An aircraft's fin stands on its tailplane and needs a fitting that joins the two and lets the whole tail be unscrewed from below. Sizes are in mm from the tailplane's leading edge, on its chord line.

- Tailplane: NACA 0012, chord 175, plus 0.4 of skin, with holes of 8.2 at 14 and 54 aft and 11.2 at 33 aft.
- Bracket underneath: sockets of 8.4 and 11.4 in line with those holes, their floors 14 below. M3 screws rise through the smaller two to 10 below.
- Fin: NACA 0012, chord 148, plus 0.4 of skin; leading edge 6 aft, root 18 above. Its 8 mm spar stands 33 aft and reaches 12 below.
- Rudder hinge: 112 aft. Fin servo: starts 46 above.
- The rudder's cable comes up between 72 and 92 aft.

Full rudder at 20 m/s puts 8 N sideways on the fin, 150 above the chord. Ten needed a year; every gram here costs balance.

Two aerofoil shapes crossing at right angles, with studs below, can hardly be machined at a sensible price. Sintered PA12 gives them directly.

The fin's load bends its root by 8 × 132 = 1,060 N mm at 18 mm up. The spar takes it in the middle stud, 11 mm across, with a hole 30 mm deep for bonding and a floor 2 mm thick. Round the fin's skin a socket 17 mm deep stops it from turning about the spar. It ends 35 mm up, below the servo.

A saddle 52 mm wide and 1.2 mm thick spreads the load over the tailplane's upper face. It runs back to 110 mm, just ahead of the rudder's hinge.

The two 8 mm studs hold brass inserts at their lower ends, where the screws reach them. The studs stand on the floors of the bracket's sockets, so the screws do not crush the tailplane's core.

Slots between fin and tailplane save weight, and the third lets the rudder's cable through.

The part in build123d (millimetres):

```python
"""Fin shoe. Saddle and the fin's socket; y runs aft from the tailplane's leading edge. The fin's spar is bonded in its middle boss"""

import math
from build123d import *

FIT = 0.1  # play a side round the fin's skin and its spar
INSERT_D = 4
SKIN_T = 0.4  # birch aircraft plywood on both faces of the foam, cut on the bias: it closes the torsion box
ARC_FLAT = 0.5  # between two arcs of a section, where the skin's bends meet
LEAD_IN = 0.7
TAIL_SCREW_Y, TAIL_BOSS_D, TAIL_BOSS_Z = (606, 646), 8, -14
TAIL_Y = 592
TAIL_CHORD = 175
FIN_Y = 598
FIN_Z = 18
FIN_CHORD = 148
FOIL = [(0.019, 35), (0.125, 14), (0.55, 5), (2.2, -5.6)]
TAIL_SPAR_D = 8
FIN_SPAR_Y = 625
FIN_BOSS_D, FIN_SPAR_Z = 11, -12  # the fin's spar stands 30 deep in the shoe
SADDLE_W, SADDLE_T, SADDLE_END = 52, 1.2, 702
SHOE_WALL, SHOE_TOP, SHOE_PROW = 1.4, 35, (3, 18)
SHOE_SLOTS = [(12, (19.5, 26.5)), (14, (39.5, 49)), (13, (59, 82)), (9, (84, 104))]  # width and ends, for lightness and cables
UP = (Align.CENTER, Align.CENTER, Align.MIN)
DOWN = (Align.CENTER, Align.CENTER, Align.MAX)
CUT = Mode.SUBTRACT


def polar(r, degrees):
    return r * math.cos(math.radians(degrees)), r * math.sin(math.radians(degrees))


def patch(xs, ys, r=0, grow=0):
    """A rectangle between two x and two y, with corner radius r."""
    w, h = abs(xs[1] - xs[0]) + 2 * grow, abs(ys[1] - ys[0]) + 2 * grow
    with BuildSketch() as sketch:
        with Locations((sum(xs) / 2, sum(ys) / 2)):
            RectangleRounded(w, h, r) if r else Rectangle(w, h)
    return sketch.sketch


def about(half, middle=0):
    return middle - half, middle + half


def slope_on(run, s):
    return run[1] - (math.degrees(s / run[3]) if run[3] else 0)


def on_run(run, s, lift=0.0):
    """The point s along a run, lift to its left."""
    start, slope, _, radius = run
    chord = 2 * radius * math.sin(s / radius / 2) if radius else s
    return start + Vector(polar(chord, (slope + slope_on(run, s)) / 2)) + Vector(polar(lift, slope_on(run, s) + 90))


def reach(run, y):
    """How far along a run y lies, within the run's ends."""
    start, slope, length, radius = run
    slope, aft = math.radians(slope), y - start.X
    s = radius * (slope - math.asin(min(max(math.sin(slope) - aft / radius, -1), 1))) if radius else aft / math.cos(slope)
    return min(max(s, 0), length)


def between(runs, y0, y1):
    parts = [(run, reach(run, y0), reach(run, y1)) for run in runs]
    return [(on_run(run, a), slope_on(run, a), b - a, run[3]) for run, a, b in parts if b - a > 1e-4]


def contour(arcs, end, start=(0, 0), slope=90, lead=0):
    """A flat of length lead, then arcs with a short flat after each, and straight on up to y = end."""
    runs = [(Vector(start), slope, lead, 0)]
    for radius, to in arcs:
        runs.append((on_run(runs[-1], runs[-1][2]), runs[-1][1], radius * math.radians(runs[-1][1] - to), radius))
        runs.append((on_run(runs[-1], runs[-1][2]), to, ARC_FLAT, 0))
    return between([*runs[:-1], (*runs[-1][:2], end, 0)], start[0], end)


def ends(runs, lift=0.0):
    return on_run(runs[0], 0, lift), on_run(runs[-1], runs[-1][2], lift)


def drawn(runs, lift=0.0):
    with BuildLine() as line:
        for run in runs:
            points = [on_run(run, share * run[2], lift) for share in (0, 0.5, 1)]
            ThreePointArc(*points) if run[3] else Line(points[0], points[2])
    return line.line


def faired(runs, lift=0.0):
    """The nose's arc, and the rest of the contour as one smooth curve: the foam under a skin."""
    points = [on_run(run, run[2] * k / 10, lift) for run in runs[2:] if run[2] > ARC_FLAT + FIT for k in range(10)]
    with BuildLine() as line:
        add(drawn(runs[:1], lift))
        Spline(ends(runs[:1], lift)[1], *points[1:], ends(runs, lift)[1], tangent_scalars=(1, 1),
               tangents=[polar(1, runs[1][1]), polar(1, slope_on(runs[-1], runs[-1][2]))])
    return line.line


def foil_back(chord):
    return contour([(share * chord, slope) for share, slope in FOIL], chord)


def foil_section(chord, lift=0.0):
    """The symmetric tail section, grown by lift all round."""
    edge = ends(foil_back(chord), lift)[1]
    with BuildSketch() as section:
        with BuildLine():
            add(faired(foil_back(chord), lift))
            mirror(about=Plane.XZ)
            Line(edge, (edge.X, -edge.Y))
        make_face()
    return section.sketch


SHOE_BOSSES = [*((y - TAIL_Y, TAIL_BOSS_D) for y in TAIL_SCREW_Y), (FIN_SPAR_Y - TAIL_Y, FIN_BOSS_D)]  # y and diameter


def saddle_section(zs, end):
    """The filled outline of a shell on the tailplane's section, between two heights, up to end."""
    with BuildSketch() as sketch:
        add(foil_section(TAIL_CHORD, SKIN_T + SADDLE_T))
        add(patch((-2 * SADDLE_T, end - TAIL_Y), zs), mode=Mode.INTERSECT)
    return sketch.sketch


socket, wall = (Pos(0, FIN_Y - TAIL_Y) * Rot(0, 0, 90) * foil_section(FIN_CHORD, SKIN_T + lift) for lift in (FIT, SHOE_WALL))
end = SADDLE_END - TAIL_Y
with BuildPart() as shoe:
    extrude(Plane.YZ * saddle_section((0, 20), SADDLE_END), SADDLE_W / 2, both=True)
    with BuildSketch():
        add(wall)
        add(patch(about(8), SHOE_PROW, 5))
        add(patch(about(SADDLE_W), (SHOE_PROW[0], end)), mode=Mode.INTERSECT)
    extrude(amount=SHOE_TOP, dir=(0, 0, 1))
    extrude(Plane.YZ * foil_section(TAIL_CHORD, SKIN_T), SADDLE_W, both=True, mode=CUT)
    extrude(Plane.XY.offset(FIN_Z) * socket, SHOE_TOP, dir=(0, 0, 1), mode=CUT)
    for width, ys in SHOE_SLOTS:
        extrude(patch(about(width / 2), ys, 2), FIN_Z, mode=CUT)
    for y, d in SHOE_BOSSES:
        with Locations((0, y, TAIL_BOSS_Z)):
            Cylinder(d / 2, FIN_Z - TAIL_BOSS_Z, align=UP)
    with Locations(*[(0, y - TAIL_Y, TAIL_BOSS_Z) for y in TAIL_SCREW_Y]):
        Cylinder(INSERT_D / 2, FIN_Z - TAIL_BOSS_Z, align=UP, mode=CUT)
    with Locations((0, FIN_SPAR_Y - TAIL_Y, FIN_Z)):
        Cylinder(TAIL_SPAR_D / 2 + FIT, FIN_Z - FIN_SPAR_Z, align=DOWN, mode=CUT)
        Cone(TAIL_SPAR_D / 2, TAIL_SPAR_D / 2 + LEAD_IN, LEAD_IN, align=DOWN, mode=CUT)

result = shoe.part
```
